Joins the leaning valve body of a pool cleaner to its level, round foot. Heights z are from the pool floor; x and y from the foot's axis.

- Valve body: ASA, foot x -59.4 to 39, 41.6 wide, standing at z = 36. Water and two cheeks, 34.6 over their outsides, rise into it between x = -32 and 33.
- Sole: its 110.4 mm spigot enters up to z = 20.5; screws at (±22, ±39).
- Soft ring, 115.4 bore and 4.2 thick, turns round the sole's neck. This part keeps it down, with its underside at z = 18.
- Baffle plate, z = 20.5 to 23, with a water duct standing on it (x -34.2 to 36.2, 38.8 wide): one screw at x = -41, one locating hole of 3.7 mm at x = 43.
- Winged nose, standing at z = 36: screws at (-36, ±30.5) and (-33, ±50.5).
- All screws: 3.5 x 13 mm, thread-forming, driven from below.
- Load: 50 N down on a wing, 151 mm from the middle.
- Must flood and drain by itself. Chlorine, sun. 50,000 yearly.

Five neighbours meet here, so it is one ASA moulding that can be cemented to the valve body. It is a shallow dome with a 2.5 mm wall, open below, so a plain two-part mould forms it.

The flange is 126 mm across and laps the soft ring by 5 mm, which keeps the ring in its groove. For about a quarter of the way round, the toe's hollow cuts through the flange; there the toe's rim, also at z = 18, keeps the ring down a little further out.

The wing load governs the inside. The cover's toe reaches out to y = 58, so 50 N acts on a lever of 93 mm: 4.65 N m. If the inner screw takes it alone, 27.5 mm from that edge, it sees about 170 N. Ribs of 2.2 mm therefore run under the body's walls and out to the toe below the wings.

Low curbs on all four sides hold the body in place while the cement sets. Six 4 mm holes and a gap in the ribs let air out. Bosses take thread-forming screws, and a tapered peg locates the baffle.

The model, in FreeCAD:

```python
"""Bottom cover. Joins the leaning body to the level foot; its flange is the top of the soft ring's groove."""

import math
import FreeCAD as App
import Part
from FreeCAD import Vector

wall = 2.5
draft, least_draft = 1, 0.6  # degrees, on outer walls; on ribs, seats and bores
play = 0.2  # between mouldings that nest
pilot_d = 2.8
clear_d = 3.9
boss_d = 7.6
cover_z0, cover_z1, cover_r, cover_flange_r, cover_edge = 18, 36, 58, 63, 9
cover_ceiling = cover_z1 - wall
cover_toe = [(-62, 29), (-41, 58), (-22, 58), (-10, 42)]
throat_x0, throat_x1, throat_y = -32, 34, 18.2
cover_rib_x, cover_rib_y = 38.2, 21.2  # under the main body's walls
cover_spar_x = -26  # under the wings
air_holes = [(x, way * y) for x, y in ((-45, 37), (-12, 37), (45, 9)) for way in (-1, 1)]  # the foot floods through these
air_hole_d, air_gap_x = 4, -44  # under the main body, the air leaves by a gap in the ribs
curbs, curb_t, curb_h, end_curb_y, curb_play = [(-52, -46), (-22, -4)], 2.2, 2.5, 12, 0.1
toe_x, heel_x = -59.4, 39  # the main body's ends, between the end curbs
pad_screws = [(x, y) for x in (-22, 22) for y in (-39, 39)]
baffle_z = 20.5
baffle_screw_x, baffle_peg_x, baffle_peg_d = -41, 43, 3.5
body_y = 20.8
rib_t = 2.2
wing_bosses = [(-36, 30.5, 49), (-33, 50.5, 49.5)]  # x, y, top of the winged nose's bosses; their screws pass through this part
nose_screws = [(x, way * y) for x, y, _ in wing_bosses for way in (-1, 1)]


def tan(degrees):
    return math.tan(math.radians(degrees))


def taper(length):
    return length * tan(least_draft)


def outline(points):
    """A closed figure through points (x, y) or (x, y, corner radius)."""
    corners = [Vector(p[0], p[1], 0) for p in points]
    bends = []  # start, middle and end of each corner
    for i, corner in enumerate(corners):
        start = middle = end = corner
        if len(points[i]) > 2:
            r = points[i][2]
            a = (corners[i - 1] - corner).normalize()
            b = (corners[(i + 1) % len(corners)] - corner).normalize()
            half = a.getAngle(b) / 2
            start = corner + a * (r / math.tan(half))
            end = corner + b * (r / math.tan(half))
            middle = corner + (a + b).normalize() * (r / math.sin(half) - r)
        bends.append((start, middle, end))
    edges = []
    for i, (start, middle, end) in enumerate(bends):
        edges.append(Part.makeLine(bends[i - 1][2], start))
        if len(points[i]) > 2:
            edges.append(Part.Arc(start, middle, end).toShape())
    return Part.Face(Part.Wire(edges))


def section(points):
    """A figure (x, z) standing on the XZ plane."""
    return outline(points).rotated(Vector(0, 0, 0), Vector(1, 0, 0), 90)


def turned(points):
    """A round piece, from half its section (radius, z)."""
    piece = section(points).revolve(Vector(0, 0, 0), Vector(0, 0, 1), 360)
    return piece.rotated(Vector(0, 0, 0), Vector(0, 0, 1), 135)  # hides the seam in the toe


def mirrored(points):
    """Points on the +y side, followed by their images."""
    return [*points, *[(p[0], -p[1], *p[2:]) for p in reversed(points) if p[1]]]


def oblong(x0, x1, y0, y1):
    return [(x0, y0), (x1, y0), (x1, y1), (x0, y1)]


def set_in(points, distance):
    """The corners of a convex figure whose sides have moved inward."""
    following = [*points[1:], points[0]]
    area = sum(a[0] * b[1] - b[0] * a[1] for a, b in zip(points, following))
    moved = []
    for before, p, after in zip([points[-1], *points[:-1]], points, following):
        a = Vector(p[0] - before[0], p[1] - before[1], 0).normalize()
        b = Vector(after[0] - p[0], after[1] - p[1], 0).normalize()
        k = math.copysign(1, area) * distance / (1 + a.dot(b))
        moved.append((p[0] - k * (a.y + b.y), p[1] + k * (a.x + b.x)))
    return moved


def drafted(points, z, height, degrees):
    """A prism on a convex figure, narrowing upward by the draft angle."""
    wires = []
    for figure, level in ((points, z), (set_in(points, height * tan(degrees)), z + height)):
        corners = [Vector(x, y, level) for x, y in figure]
        wires.append(Part.makePolygon([*corners, corners[0]]))
    return Part.makeLoft(wires, True, True)


def pilot(depth, base):
    """The core of a hole for a thread-forming screw, upward from its base."""
    return Part.makeCone((pilot_d + taper(depth)) / 2, (pilot_d - taper(depth)) / 2, depth, base)


def cover_form(inset):
    """The bottom cover's dome and the toe that carries the body's front and the wings, set in from the outside."""
    top, low = cover_z1 - inset, cover_z0 - (inset > 0)
    dome = turned([(0, low), (cover_r - inset, low), (cover_r - inset - 0.5, top, cover_edge - inset), (0, top)])
    toe = drafted(set_in(mirrored(cover_toe), inset), low, top - low, draft)
    return dome.fuse(toe).removeSplitter()


flange = turned([(0, cover_z0), (cover_flange_r, cover_z0), (cover_flange_r - 0.05, cover_z0 + wall, 0.6), (0, cover_z0 + wall)])
cover = cover_form(0).fuse(flange).cut(cover_form(wall))

rib_z, rib_h = baffle_z + wall + 0.3, cover_z1 - baffle_z
bars = []
for y in (cover_rib_y, -cover_rib_y):
    bars.append(drafted(oblong(-cover_flange_r, cover_flange_r, y - rib_t / 2, y + rib_t / 2), rib_z, rib_h, -least_draft))
bars.append(drafted(oblong(cover_rib_x - rib_t / 2, cover_rib_x + rib_t / 2, -cover_rib_y, cover_rib_y), rib_z, rib_h, -least_draft))
for way in (1, -1):
    bars.append(drafted(oblong(cover_spar_x - rib_t / 2, cover_spar_x + rib_t / 2, way * cover_rib_y, way * cover_flange_r), rib_z, rib_h, -least_draft))
air_gap = drafted(oblong(air_gap_x - air_hole_d / 2, air_gap_x + air_hole_d / 2, -cover_r, cover_r), rib_z, rib_h, draft)
ribs = bars[0].multiFuse(bars[1:]).cut(air_gap).common(cover_form(wall / 2))

added, holes = [ribs], []
for spots, low in ((pad_screws, cover_z0), ([(baffle_screw_x, 0)], baffle_z + wall)):
    for x, y in spots:
        added.append(Part.makeCone(boss_d / 2 - 0.3, boss_d / 2, cover_ceiling + 0.5 - low, Vector(x, y, low)))
        holes.append(pilot(cover_ceiling - low, Vector(x, y, low)))
added.append(Part.makeCone(baffle_peg_d / 2 - 0.1, baffle_peg_d / 2 + 0.1, cover_ceiling + 0.5 - baffle_z, Vector(baffle_peg_x, 0, baffle_z)))

# curbs on all four sides locate the main body while its cement sets
for x0, x1 in curbs:
    for y in (body_y + play, -body_y - play - curb_t):
        added.append(Part.makeBox(x1 - x0, curb_t, curb_h, Vector(x0, y, cover_z1)))
for x, way in ((toe_x, -1), (heel_x, 1)):
    curb = [(0, 0), (0, curb_h - 0.8), (0.6, curb_h), (curb_t - 0.3, curb_h), (curb_t - 0.2, 0)]
    end = section([(x + way * (curb_play + dx), cover_z1 + dz) for dx, dz in curb])
    added.append(end.translated(Vector(0, -end_curb_y, 0)).extrude(Vector(0, 2 * end_curb_y, 0)))

throat = outline([(x, y, 1.8) for x, y in oblong(throat_x0, throat_x1, -throat_y, throat_y)])
holes.append(throat.translated(Vector(0, 0, cover_ceiling)).extrude(Vector(0, 0, wall)))
for x, y in nose_screws:
    holes.append(Part.makeCylinder(clear_d / 2, wall, Vector(x, y, cover_ceiling)))
for x, y in air_holes:
    holes.append(Part.makeCylinder(air_hole_d / 2, wall, Vector(x, y, cover_ceiling)))

result = cover.multiFuse(added).cut(holes).removeSplitter()
Part.show(result)
```
